- Closes the front of a stepper motor, carries its front bearing and holds the 1.25 kg motor on the machine.
- Datum: mounting face and shaft axis; distances run rearward.
- Machine: NEMA 23, 56.4 mm square; pilot 38.1 +0/-0.05, 1.6 high; four 5 mm holes on a 47.14 square. M5 cap heads or M4 washers seat from behind.
- Stator: starts at 11 mm, bore 35 H6. The rotor's air gap is only 0.08 mm.
- Bearing: 22 x 7, front face at 2.5 mm; its 12.5 mm inner ring turns. Shaft 6.35 mm, then 8 mm from 1 mm on.
- Coil ends: from 4.8 to 11 mm, outside a 36.8 mm circle, inside an octagon 50 mm across flats.
- Four M3 tie screws from the front, at (24.8, 15.6) and quarter turns; heads 5.6 x 2.4, below the face.
- Loads: 105 N radial and 45 N forward at the bearing; 1.9 N m.
- 10,000 a year.

With 0.08 mm of air gap, the bearing must sit true to the stator's bore. I put a 34.99 mm spigot, 1 mm high, round the bearing pocket and turn both in one clamping.

The rest is a shape full of pockets, and at 10,000 a year that means die casting in A380, with 1 degree of draft outside and 2 inside. The coil room is 6.6 mm deep, 0.4 more than the coil ends need, and leaves a 4.4 mm front wall. Between bearing and spigot the boss would be a thick lump, so four curved pockets thin it to walls of about 1.9 and 1.6 mm.

The body's corners are recessed behind 5 mm ears, which gives the mounting screws their seats. The four holes are 5.5 mm, the usual clearance for M5. An M5 thread is up to 4.98 mm across, so 5 mm holes would leave 0.02 mm of play for errors in the pitch, and would suit only M4 screws. Here I depart from the brief: its 5 mm can't stand beside M5 screws, and the lead engineer must correct it. M4 washers, 9 mm across, still cover the wider holes. The tie screws' heads lie in open notches 3.4 mm deep, 1 mm below the face. A 16 mm relief in the pocket's floor keeps the inner ring free.

The model, in CadQuery:

```python
"""Front bell."""

import math
import cadquery as cq

FRAME = 56.4
RECESS, RECESS_R, LOBE_R = 18.8, 4.7, 2.5  # corner recesses that clear an ISO 4762 M5 head or an ISO 7089 M4 washer
FLANGE_T, FLANGE_R, EAR_EDGE_R, EAR_CHAMFER = 5, 2.5, 0.8, 0.4
MOUNT_PITCH, MOUNT_D, MOUNT_CSK = 47.14, 5.5, 6.2  # NEMA 23's pitch; the holes clear M5 screws
PILOT_D, PILOT_H = 38.1, 1.6  # NEMA 23
BELL_L = 11
STACK_L = 54
SCREW_X, SCREW_Y = 24.8, 15.6  # the four tie screws stand in a pinwheel
NOTCH_W, NOTCH_DEPTH = 6.6, 3.4  # open seats of the tie screws' heads
M3_CLEAR = 3.4
LEAD_IN = 0.3
STOCK = 0.4  # on each machined face
DRAFT_OUT, DRAFT_IN = 1, 2  # cast walls lean out of the die
EAR_FILLET = 0.25
CAST_FILLET = 0.8
ROOM, ROOM_R = 25.5, 3  # the bells' eight-sided room for the coil ends
FRONT_ROOM_DEPTH = 6.6
SPIGOT_H, SPIGOT_RELIEF = 1, 0.2  # centres each bell in the stator's bore
CORING_R, CORING_W, CORING_ARC, CORING_DEPTH = 14.4, 3, 50, 5.6  # pockets that thin the bearing boss
SHAFT_HOLE_D = 11
BEARING_RELIEF_D, BEARING_RELIEF = 16, 0.5  # keeps the inner ring free
SHEET = 0.5
POLES = 8
BORE = 35
SPIGOT_PLAY = 0.01
BEARING_D = 22
BEARING_W = 7
BEARING_GAP = 3.5
SEGMENT_SHEETS = 22
MAGNET_T = 2
ISOLATOR_T = 2
FLANGE_PARTING = FLANGE_T - EAR_EDGE_R
STACK_AT = BELL_L
SPIGOT_D = BORE - SPIGOT_PLAY
SEGMENT_L = SEGMENT_SHEETS * SHEET
PAIR_L = 2 * SEGMENT_L + MAGNET_T
ROTOR_L = 2 * PAIR_L + ISOLATOR_T
ROTOR_AT = STACK_AT + (STACK_L - ROTOR_L) / 2
COLLAR_AT = ROTOR_AT - BEARING_GAP
ROTOR_SEAT = (ROTOR_AT, ROTOR_AT + ROTOR_L + BEARING_GAP)
BEARINGS_AT = (COLLAR_AT - BEARING_W, ROTOR_SEAT[1])
POLE_ANGLE = 360 / POLES


def turned(point, degrees):
    c, s = math.cos(math.radians(degrees)), math.sin(math.radians(degrees))
    return point[0] * c - point[1] * s, point[0] * s + point[1] * c


def round_about(point, count):
    return [turned(point, k * 360 / count) for k in range(count)]


TIE_HOLES = round_about((SCREW_X, SCREW_Y), 4)
MOUNT_HOLES = round_about((MOUNT_PITCH / 2, MOUNT_PITCH / 2), 4)
CLEAR_R = FRAME
FRONT_BELL_TURNED = [
    (SHAFT_HOLE_D / 2, -PILOT_H), (PILOT_D / 2 - LEAD_IN, -PILOT_H), (PILOT_D / 2, LEAD_IN - PILOT_H), (PILOT_D / 2, 0),
    (CLEAR_R, 0), (CLEAR_R, BELL_L), (BORE / 2 + 2, BELL_L), (BORE / 2 + 2, BELL_L - SPIGOT_RELIEF),
    (SPIGOT_D / 2, BELL_L - SPIGOT_RELIEF), (SPIGOT_D / 2, BELL_L + SPIGOT_H - LEAD_IN), (SPIGOT_D / 2 - LEAD_IN, BELL_L + SPIGOT_H),
    (BEARING_D / 2 + LEAD_IN, BELL_L + SPIGOT_H), (BEARING_D / 2, BELL_L + SPIGOT_H - LEAD_IN), (BEARING_D / 2, BEARINGS_AT[0]),
    (BEARING_RELIEF_D / 2, BEARINGS_AT[0]), (BEARING_RELIEF_D / 2, BEARINGS_AT[0] - BEARING_RELIEF),
    (SHAFT_HOLE_D / 2, BEARINGS_AT[0] - BEARING_RELIEF)]


def at(z):
    return cq.Workplane("XY", origin=(0, 0, z))


def octagon(apothem, radius):
    corner = apothem / math.cos(math.radians(POLE_ANGLE / 2))
    return cq.Sketch().regularPolygon(corner, POLES, POLE_ANGLE / 2).vertices().fillet(radius)


def motor_outline():
    """The frame's square with its four recessed corners."""
    return (
        cq.Sketch()
        .rect(FRAME, FRAME)
        .vertices()
        .rect(FRAME - 2 * RECESS, FRAME - 2 * RECESS, mode="s")
        .reset()
        .vertices("not (>X or <X or >Y or <Y)")
        .fillet(RECESS_R)
        .reset()
        .vertices(">X or <X or >Y or <Y")
        .fillet(LOBE_R)
    )


def front_bell_cores():
    """What the die hollows out of the bell, from the stack's side (z = 0) outward: the coil room and the coring."""
    mouth = -SPIGOT_H - STOCK
    depth = FRONT_ROOM_DEPTH - mouth
    ring = at(mouth).circle(SPIGOT_D / 2 + STOCK).extrude(depth, taper=-DRAFT_IN)
    room = (
        at(mouth)
        .placeSketch(octagon(ROOM, ROOM_R))
        .extrude(depth, taper=DRAFT_IN)
        .cut(ring)
        .faces(">Z")
        .edges()
        .fillet(CAST_FILLET)
    )

    inner, outer, end = CORING_R - CORING_W / 2, CORING_R + CORING_W / 2, CORING_ARC / 2
    coring = (
        at(mouth)
        .moveTo(*turned((outer, 0), -end))
        .threePointArc((outer, 0), turned((outer, 0), end))
        .threePointArc(turned((CORING_R, CORING_W / 2), end), turned((inner, 0), end))
        .threePointArc((inner, 0), turned((inner, 0), -end))
        .threePointArc(turned((CORING_R, -CORING_W / 2), -end), turned((outer, 0), -end))
        .close()
        .extrude(CORING_DEPTH - mouth, taper=DRAFT_IN)
        .faces(">Z")
        .edges()
        .fillet(CAST_FILLET)
    )
    cores = [room] + [coring.rotate((0, 0, 0), (0, 0, 1), 90 * k) for k in range(4)]
    return [core.rotate((0, 0, 0), (0, 1, 0), 180).translate((0, 0, BELL_L)) for core in cores]


def front_bell_casting():
    """Parted where the ears' rounded edges begin."""
    flange = cq.Sketch().rect(FRAME, FRAME).vertices().fillet(FLANGE_R)
    body = at(FLANGE_PARTING).placeSketch(motor_outline()).extrude(BELL_L + STOCK - FLANGE_PARTING, taper=DRAFT_OUT)

    # the body blends into the back of the four ears
    blend = (
        at(FLANGE_PARTING)
        .rect(2 * FRAME, 2 * FRAME)
        .extrude(EAR_EDGE_R)
        .union(body)
        .edges(cq.selectors.BoxSelector(
            (-0.8 * FRAME, -0.8 * FRAME, FLANGE_T - 0.01), (0.8 * FRAME, 0.8 * FRAME, FLANGE_T + 0.01)))
        .fillet(EAR_FILLET)
    )
    bell = (
        at(FLANGE_PARTING)
        .placeSketch(flange)
        .extrude(EAR_EDGE_R + EAR_FILLET, taper=DRAFT_OUT)
        .faces(">Z")
        .edges()
        .fillet(EAR_EDGE_R + EAR_FILLET)
        .union(body)
        .intersect(blend)
        .union(at(FLANGE_PARTING).placeSketch(flange).extrude(-FLANGE_PARTING - STOCK, taper=DRAFT_OUT))
        .union(at(-STOCK).circle(PILOT_D / 2 + STOCK).extrude(-PILOT_H))
        .union(at(BELL_L + STOCK).circle(BORE / 2 + 2).extrude(SPIGOT_H))
    )
    for core in front_bell_cores():
        bell = bell.cut(core)
    return bell


machined = cq.Workplane("XZ").polyline(FRONT_BELL_TURNED).close().revolve(360, (0, 0, 0), (0, 1, 0))
bell = front_bell_casting().intersect(machined)

notch = cq.Workplane("XY").center(SCREW_X + NOTCH_W / 2, SCREW_Y).slot2D(2 * NOTCH_W, NOTCH_W).extrude(NOTCH_DEPTH)
for k in range(4):
    bell = bell.cut(notch.rotate((0, 0, 0), (0, 0, 1), 90 * k))

result = (
    bell
    .copyWorkplane(at(BELL_L + SPIGOT_H))
    .pushPoints(TIE_HOLES)
    .hole(M3_CLEAR)
    # cast chamfers
    .copyWorkplane(at(FLANGE_T))
    .pushPoints(MOUNT_HOLES)
    .cskHole(MOUNT_D, MOUNT_D + 2 * EAR_CHAMFER, 90)
    .copyWorkplane(cq.Workplane(cq.Plane((0, 0, 0), (1, 0, 0), (0, 0, -1))))
    .pushPoints(MOUNT_HOLES)
    .cskHole(MOUNT_D, MOUNT_CSK, 90)
)
```
